When a knife switch opens under load, an arc follows each blade pair's tip. Plates standing across its path must draw the arc in and cut it into short pieces.

- Blades: a pair is 13 mm thick overall and sweeps squarely through the plate's plane, its ends 61 mm from the shaft axis. The arc strikes at about 60 mm.
- Chute walls: 1.5 mm thick, 35 mm apart, centred on the blades. Each has two slots for this plate, 3.4 x 1.6 mm, centred 58 and 78 mm from the axis. The plates also have to tie the walls together.
- Chute cover: underside 94 mm from the axis, measured on the chute's centreline. The plates lean 10 to 23.5° from that line, 4.5° apart.
- The plates are insulated and out of reach; they need only keep clear of the blades.
- Some condensation; cleaned yearly.
- Eight in each of six chutes: 960,000 a year.

Only a magnetic metal pulls an arc toward itself, so the plate is mild steel, 1.2 mm thick. Nearly a million a year calls for a blank made in one stroke, barrel plated with zinc against condensation.

A notch lets the blades through. It is open from 52 mm to about 67 mm from the axis, so the arc strikes inside it with steel on three sides. The mouth is 22 mm wide, which leaves 4.5 mm beside the blades, and the notch narrows toward its closed end. There the steel begins about 3.5 to 5 mm beyond the blades' ends. Above the notch the plate continues to 85 mm.

The body is 35 mm wide, so its edges set the distance between the chute's walls. Two tabs on each side, 3 mm wide, pass through the slots. Their ends are spread to 5 mm, wider than the 3.4 mm slots, and this ties the walls together without screws.

The model, in build123d:

```python
"""Splitter plate."""

from build123d import *

CHUTE_W = 35
FIBRE_T = 1.5
SPLITTER_T = 1.2
TABS = (58, 78)
TAB_W = 3
HEAD_W = 5
HEAD_H = 0.5
INNER = {"notch": [(0, 67, 3), (9.5, 63.5, 4), (11, 52, 1)], "top": 85}


def both_sides(half):
    """Completes an outline that is symmetric about x = 0."""
    return half + [(-x, y, r) for x, y, r in reversed(half) if x]


def rounded(corners):
    """A sketch from corners (x, y, radius)."""
    with BuildSketch() as sketch:
        Polygon(*[c[:2] for c in corners], align=None)
        for x, y, r in corners:
            if r:
                fillet(sketch.vertices().sort_by_distance((x, y, 0))[0], r)
    return sketch.sketch


def tabs(places, width, length):
    """Corners of a row of tabs on the edge that meets a cheek."""
    x = CHUTE_W / 2
    return [(x + out, at + side * width / 2, 0) for at in places for out, side in ((0, -1), (length, -1), (length, 1), (0, 1))]


def splitter_outline(plate, staked=False):
    tab = FIBRE_T if staked else FIBRE_T + HEAD_H * HEAD_W / TAB_W
    return both_sides([*plate["notch"], (CHUTE_W / 2, *plate["notch"][-1][1:]), *tabs(TABS, TAB_W, tab), (CHUTE_W / 2, plate["top"], 1)])


staked = True
kind = INNER

with BuildPart() as plate:
    with BuildSketch():
        add(rounded(splitter_outline(kind, staked)))
        if staked:  # the tabs' ends are spread over the cheeks
            with Locations(*[(s * (CHUTE_W / 2 + FIBRE_T + HEAD_H / 2), r) for s in (1, -1) for r in TABS]):
                Rectangle(HEAD_H, HEAD_W)
    extrude(amount=SPLITTER_T / 2, both=True)

result = plate.part
```
